We need a scoop that catches the slipstream on an engine cowl's port shoulder and leads it down on an air-cooled cylinder.

Measure from the point where the crankshaft and cylinder axes cross. The scoop's seat on the cowl lies 124 mm outboard, 151 mm up and 8 mm aft. The skin there is 1.2 mm ASA, curved, and faces outward about 26° above the horizontal. Its opening, seen from the side, is 54 mm fore and aft by 49 mm high, centred 4.5 mm below the seat. The cylinder's fins reach 40 mm above its axis and run from 54 to 156 mm outboard.

Air arrives from ahead at 30 m/s or more. Expect engine heat, vibration and rain. The scoop goes on from outside and stays on. We build 24 a year.

The air has to turn from the cowl's side down to the fins, so a plain hood over the hole isn't enough. I join a hood and a duct in one piece. At 24 a year, a printed part avoids tooling for that shape, and ASA matches the cowl and bonds to it.

The hood is 104 mm long and stands 43 mm high at its open mouth, then falls to a step of about 5 mm over the skin at the rear. Its 1.6 mm floor follows the cowl with a 0.12 mm glue gap, which gives a bond 19 mm long ahead of the opening and 31 mm behind it. The hood is 82 mm wide, and its middle lies 5 mm below the seat. At 72 mm wide and centred on the seat, it would leave a bond under 4 mm wide below the opening, and near the lower front corner the opening would show up to about 0.5 mm outside it. With its lower side 10 mm farther down, the bond there is about 12 mm wide at the seat and 7 mm at that corner.

The duct measures 52 × 34 mm outside, so it passes the 54 mm opening with 1 mm at each end. It leans 26° from vertical and reaches 84 mm in from the seat. That leaves its end a little under 30 mm above the fins, with about 14 cm² of passage. Walls are about 1.6 mm. It prints standing on its mouth, with supports.

The part in CadQuery (millimetres):

```python
"""Port air scoop. About its seat on the cowl: z points out, x aft. The hood is bonded on the skin, and the chute reaches through it."""

import math
import cadquery as cq

BOND = 0.12  # glue line between the cowl's outside and the scoop
GAP = 0.6  # round a cover that comes off
POD = [  # y, half width, keel, crown, fullness above and below the waist
    (-1008, 46, 516, 614, 2.0, 2.0), (-1000, 68, 495, 629, 2.1, 2.1), (-986, 93, 465, 646, 2.3, 2.2), (-953, 117, 426, 666, 2.6, 2.5),
    (-890, 130, 392, 690, 3.1, 2.8), (-764, 142, 366, 721, 3.5, 3.3), (-590, 150, 357, 751, 3.7, 3.7), (-396, 155, 355, 771, 3.9, 3.9),
    (-198, 158, 357, 781, 4.2, 4.0), (0, 158, 362, 784, 4.5, 4.0), (198, 156, 372, 782, 4.7, 3.9), (396, 151, 394, 774, 4.7, 3.7),
    (554, 144, 424, 760, 4.6, 3.5), (644, 133, 452, 742, 4.2, 3.2), (685, 112, 475, 712, 3.4, 2.7), (704, 76, 493, 652, 2.4, 2.2), (712, 52, 510, 622, 2.1, 2.0)]
WAIST = 550  # height of the widest line, where the covers part
POD_DRAFT = 1.5
REAR_COWL_Y, TAIL_Y = 433, 704
SCOOP_AT = (580, 42)  # y, and the angle round the pod from the waist: a scoop on each shoulder of the rear cowl
SCOOP_ROWS = [(-46, 12, 38, 31), (-20, 10, 40, 31), (10, 4, 41, 30), (36, -4, 40, 24), (58, -12, 29, 13)]  # along the skin, the middle's height over it, half width, half height
SCOOP_DOWN = 5  # from the seat down to the hood's middle, so that the bond is wide below the cowl's opening too
SCOOP_WALL = 1.6
CHUTE, CHUTE_L, CHUTE_LEAN = (52, 34), 84, 26  # it leads a scoop's air down on the cylinder's fins


def tan(degrees):
    return math.tan(math.radians(degrees))


def polar(radius, degrees):
    return radius * math.cos(math.radians(degrees)), radius * math.sin(math.radians(degrees))


def between(rows, at):
    """The row at that station, on curves that pass through all rows and never overshoot them."""
    k = min(max(sum(r[0] <= at for r in rows) - 1, 0), len(rows) - 2)
    rate = lambda i, j: (rows[i + 1][j] - rows[i][j]) / (rows[i + 1][0] - rows[i][0])

    def slope(i, j):
        if i in (0, len(rows) - 1):
            return rate(min(i, len(rows) - 2), j)
        p, q = rate(i - 1, j), rate(i, j)
        return 2 * p * q / (p + q) if p * q > 0 else 0

    h = rows[k + 1][0] - rows[k][0]
    t = (at - rows[k][0]) / h
    return [(1 + 2 * t) * (1 - t) ** 2 * rows[k][j] + t * (1 - t) ** 2 * h * slope(k, j) + t * t * (3 - 2 * t) * rows[k + 1][j] + t * t * (t - 1) * h * slope(k + 1, j) for j in range(1, len(rows[0]))]


def curve(points):
    return cq.Edge.makeSpline(points, parameters=list(range(len(points))))


def pod_point(y, angle):
    half, _, crown, n, _ = between(POD, y)
    c, s = polar(1, angle)
    r = (abs(c) ** n + abs(s) ** n) ** (-1 / n)
    x, z = half * r * c, (crown - WAIST) * r * s
    return cq.Vector(x - tan(POD_DRAFT) * z * r * c, y, WAIST + z - tan(POD_DRAFT) * x * r * s)


def pod_normal(y, angle):
    angle = min(max(angle, 0.2), 89.8)
    n = (pod_point(y + 0.1, angle) - pod_point(y - 0.1, angle)).cross(pod_point(y, angle + 0.1) - pod_point(y, angle - 0.1))
    return n.normalized()


def quarter(y, inset, steps=12):
    """Points of the port side's section, from the waist to the crown, inset under the outside."""
    points = []
    for k in range(steps + 1):
        over = y  # the station whose normal passes through this section
        for _ in range(3):
            n = pod_normal(over, 90 * k / steps)
            over = y + n.y * inset
        p = pod_point(over, 90 * k / steps) - n * inset
        points.append(cq.Vector(p.x, y, p.z))
    return [cq.Vector(points[0].x, y, WAIST), *points[1:-1], cq.Vector(0, y, points[-1].z)]


def stations(y0, y1):
    """Loft stations at even steps along the pod's side, and closer together at its blunt ends."""
    fine = [y0 + (y1 - y0) * k / 2000 for k in range(2001)]
    run = [0]
    for a, b in zip(fine, fine[1:]):
        run.append(run[-1] + math.hypot(b - a, 4 * (between(POD, b)[0] - between(POD, a)[0])))
    count = round(run[-1] / 22)
    return [y0, *(fine[sum(r <= run[-1] * k / count for r in run)] for k in range(1, count)), y1]


def on_pod(y, angle):
    """A place on the outside: z points out, x aft. The angle runs from the waist up."""
    n = pod_normal(y, angle)
    return cq.Plane(pod_point(y, angle), cq.Vector(0, 1, 0) - n * n.y, n)


SCOOP_SEAT = on_pod(*SCOOP_AT)
TO_SEAT = cq.Location(SCOOP_SEAT).inverse
CHUTE_WAY = cq.Vector(polar(1, CHUTE_LEAN)[1], 0, polar(1, CHUTE_LEAN)[0])


def rear_cowl(inset):
    """The upper half of the pod's rear, inset under the outside, about the scoop's seat."""
    wires = []
    for y in stations(REAR_COWL_Y + GAP / 2, TAIL_Y):
        port = quarter(y, inset)
        starboard = [cq.Vector(-p.x, y, p.z) for p in port]
        wires.append(cq.Wire.assembleEdges([curve(port), curve(starboard[::-1]), cq.Edge.makeLine(starboard[0], port[0])]))
    return cq.Workplane(obj=cq.Solid.makeLoft(wires).moved(TO_SEAT))


def scoop_hood(inset):
    wires = []
    for k, (along, middle, wide, high) in enumerate(SCOOP_ROWS):
        x = along - 2 * inset * (k == len(SCOOP_ROWS) - 1)
        wires.append(cq.Workplane("YZ", origin=(x, -SCOOP_DOWN, middle)).ellipse(wide - inset, high - inset).val())
    return cq.Workplane(obj=cq.Solid.makeLoft(wires))


def scoop_chute(inset):
    mouth = cq.Plane(SCOOP_SEAT.origin - CHUTE_WAY * CHUTE_L, cq.Vector(0, 1, 0), CHUTE_WAY)
    section = cq.Sketch().rect(CHUTE[0] - 2 * inset, CHUTE[1] - 2 * inset).vertices().fillet(10 - inset).reset()
    return cq.Workplane(obj=cq.Workplane(mouth).placeSketch(section).extrude(CHUTE_L + 60).val().moved(TO_SEAT))


cowl = rear_cowl(-BOND)
chute = scoop_chute(0).intersect(cowl).cut(scoop_chute(SCOOP_WALL))

result = (
    scoop_hood(0)
    .cut(scoop_hood(SCOOP_WALL).cut(rear_cowl(-BOND - SCOOP_WALL)))
    .cut(cowl)
    .cut(scoop_chute(SCOOP_WALL).intersect(scoop_hood(SCOOP_WALL)))
    .union(chute)
)
```
